A hand tube cutter parts copper, brass and aluminium tube of 6 to 35 mm, with walls up to 1.2 mm, by rolling this wheel round it under as much as 2,200 N. The wheel turns on a 4.97 mm axle in a fork 5.05 mm wide, whose nose reaches 4.2 mm ahead of the axle. With the feed fully open the surface of a 35 mm tube is 10.4 mm from the axle, and fully closed that of a 6 mm tube is 7.3 mm; a second wheel is carried as a spare in a round well of 19.3 mm, which makes 100,000 a year.

The feed's two ends fix the radius. It must be under 10.4 mm to let 35 mm tube in, and over 7.3 + 1.2 = 8.5 mm to get through the wall of 6 mm tube. I choose 9.25 mm, an 18.5 mm wheel, which also drops into the spare's well.

The hub is 5 mm wide for a steady run in the fork, and a cone brings it down to a disc 1.6 mm thick. The bevel starts at 14.6 mm diameter, so it is 1.95 mm deep and a 1.2 mm wall never meets the disc's shoulder. The two bevels enclose about 43 degrees and end in a land 0.06 mm wide.

Bearing steel 100Cr6 takes the hardness the edge needs. The wheel is turned from bar with a thicker land, so the edge survives the quench, and then bore, hub faces and bevels are ground.

The model, in CadQuery:

```python
"""Cutting wheel."""

import cadquery as cq

WHEEL_D, WHEEL_BORE, HUB_D, HUB_W = 18.5, 5, 9, 5
DISC_D, DISC_W, BEVEL_D, EDGE_W = 12, 1.6, 14.6, 0.06


def wheel_profile(stock=0.0):
    """(radius, z) on one side, from bore to edge; stock lies on the faces that are ground."""
    return [(WHEEL_BORE / 2 - stock, HUB_W / 2 + stock), (HUB_D / 2, HUB_W / 2 + stock), (DISC_D / 2, DISC_W / 2 + stock),
            (BEVEL_D / 2, DISC_W / 2 + stock), (WHEEL_D / 2 + stock / 2, EDGE_W / 2 + stock)]


profile = wheel_profile() + [(r, -z) for r, z in reversed(wheel_profile())]

result = cq.Workplane("XZ").polyline(profile).close().revolve(360, (0, 0, 0), (0, 1, 0))
```
